Join a rotary actuator to the moving head of a label applicator. Datum: the turn axis on the actuator's rear face; X points to the head, Y and Z across, angles from Y toward Z.

- Actuator: 50 mm round, pilot 16 x 2 mm, M5 threads on a 43 mm circle at 90°, 210° and 330°. Its 8 mm shaft sticks out 13 mm and turns.
- Head block's front face: M4 threads at (−15,28.5) and (−36.5,28.5), 3 mm pin hole at (−41.5,23.5).
- Guide rail: its end is flush with that face, 20 mm wide round Y −27.5, from Z 5.5 to 23. It should take the shock.
- A 14 mm round retainer at (−52.5,30) moves up to 7 mm out of the head. Keep clear.
- A bulkhead coupling, M8 x 0.75 and without a nut, for a 4 mm vacuum tube must find a place beside the actuator, within 40 mm of the axis.

A landing pushes 361 N toward the head, up to 34 mm off the axis in any direction. Weight travels with the head. 150 a year.

The load steps sideways from the actuator to the rail, so this plate works in bending. I mill it from 6061-T6, light enough to travel, and anodise it.

It is 9 mm thick where it meets head and rail. Behind the actuator it is recessed to 6 mm, so the M5 button heads, 2.75 mm high, stay below the head's face. More than half of the rail's end still bears on the full thickness.

At the edge of the recess the section is about 40 mm wide. With the load on the far side, 361 N × 60 mm / 240 mm³ = 90 MPa, about a third of the alloy's yield.

A 16 mm bore centres the actuator and lets its shaft through. The two M4 screws sit close together, and alone would let the angle stray 1.3° either way. A pressed 3 mm pin cuts that to about 0.6°: the far screw has 0.25 mm of play and the pin 0.05 mm in the head, 27 mm apart. So the plate is squared up before the screws are tightened. A notch leaves 1.5 mm beside the retainer. The coupling screws into a small lug, tapped M8 x 0.75, at 31.5 mm, where its 8 mm body clears the actuator by 2.5 mm.

The part in CadQuery (millimetres):

```python
"""Actuator plate. Its origin is on the turn axis, on the actuator's face."""

import math
import cadquery as cq

CLEAR = {2: 2.4, 2.5: 2.9, 3: 3.4, 4: 4.5, 5: 5.5, 6: 6.6}
CUTTER_R = 3.2  # upright inside corners keep the cutter's radius
DOWEL_GRIP = 0.02
CYL_Y = -84.5
HEAD_Y = (-96, -42)
HEAD_Z = (62, 76)
RETAINER_D = 14
FLANGE_SCREWS, FLANGE_PIN = [(-47, 70.5), (-68.5, 70.5)], (-73.5, 65.5)
FLANGE_T, FLANGE_WEB_T, FLANGE_R, FLANGE_LOW_Z, COUPLING_OFF = 9, 6, 26, 36, 31.5
TURN_Y = -32
TURN_Z = 42
PILOT_D = 16
VANE_PCD = 43
REAR_ANGLES = (90, 210, 330)


def polar(radius, angle):
    return radius * math.cos(math.radians(angle)), radius * math.sin(math.radians(angle))


left, right = HEAD_Y[1] - TURN_Y, HEAD_Y[0] - TURN_Y
low, shelf, top = FLANGE_LOW_Z - TURN_Z, HEAD_Z[0] - TURN_Z, HEAD_Z[1] - TURN_Z - 0.5
notch = CYL_Y - TURN_Y + RETAINER_D / 2 + 1.5

head = (
    cq.Workplane("YZ")
    .polyline([(left, low), (left, top), (notch, top), (notch, shelf), (right, shelf), (right, low)])
    .close()
    .extrude(FLANGE_T)
)
for y, z, r in [(left, top, 1.5), (notch, top, 1.5), (notch, shelf, 8), (right, shelf, 2), (right, low, 3)]:
    head = head.edges(cq.selectors.NearestToPointSelector((FLANGE_T / 2, y, z))).fillet(r)

# lug for the vacuum coupling
lug = cq.Workplane("YZ").pushPoints([(0, -COUPLING_OFF + 4)]).slot2D(8 + 13, 13, 90).extrude(FLANGE_T)

plate = (
    cq.Workplane("YZ")
    .circle(FLANGE_R)
    .extrude(FLANGE_T)
    .union(head)
    .union(lug)
    .edges("|X")
    .filter(
        lambda e: abs(math.hypot(e.Center().y, e.Center().z) - FLANGE_R) < 0.01 and e.Center().y < FLANGE_R - 1
    )
    .fillet(CUTTER_R)
)

web_face = cq.Workplane("YZ", origin=(FLANGE_WEB_T, 0, 0))
plate = plate.cut(web_face.circle(FLANGE_R + 1.5).extrude(FLANGE_T))
plate = plate.cut(
    cq.Workplane("YZ", origin=(FLANGE_WEB_T, 0, 0))
    .center(0, -22.5)
    .rect(30, 45)
    .extrude(FLANGE_T - FLANGE_WEB_T)
)

plate = (
    plate.pushPoints([(0, 0)])
    .circle(PILOT_D / 2)
    .cutBlind(FLANGE_WEB_T)
    .edges(cq.selectors.NearestToPointSelector((0, 0, 0)))
    .chamfer(0.5)
)

plate = (
    plate.pushPoints([polar(VANE_PCD / 2, a) for a in REAR_ANGLES])
    .circle(CLEAR[5] / 2)
    .cutBlind(FLANGE_WEB_T)
    .pushPoints([(0, -COUPLING_OFF)])
    .circle(8 / 2)  # tapped M8 x 0.75, drawn at the thread's major diameter
    .cutBlind(FLANGE_WEB_T)
    .pushPoints([(y - TURN_Y, z - TURN_Z) for y, z in FLANGE_SCREWS])
    .circle(CLEAR[4] / 2)
    .cutBlind(FLANGE_T)
    .pushPoints([(FLANGE_PIN[0] - TURN_Y, FLANGE_PIN[1] - TURN_Z)])
    .circle((3 - DOWEL_GRIP) / 2)
    .cutBlind(FLANGE_T)
)

result = plate
```
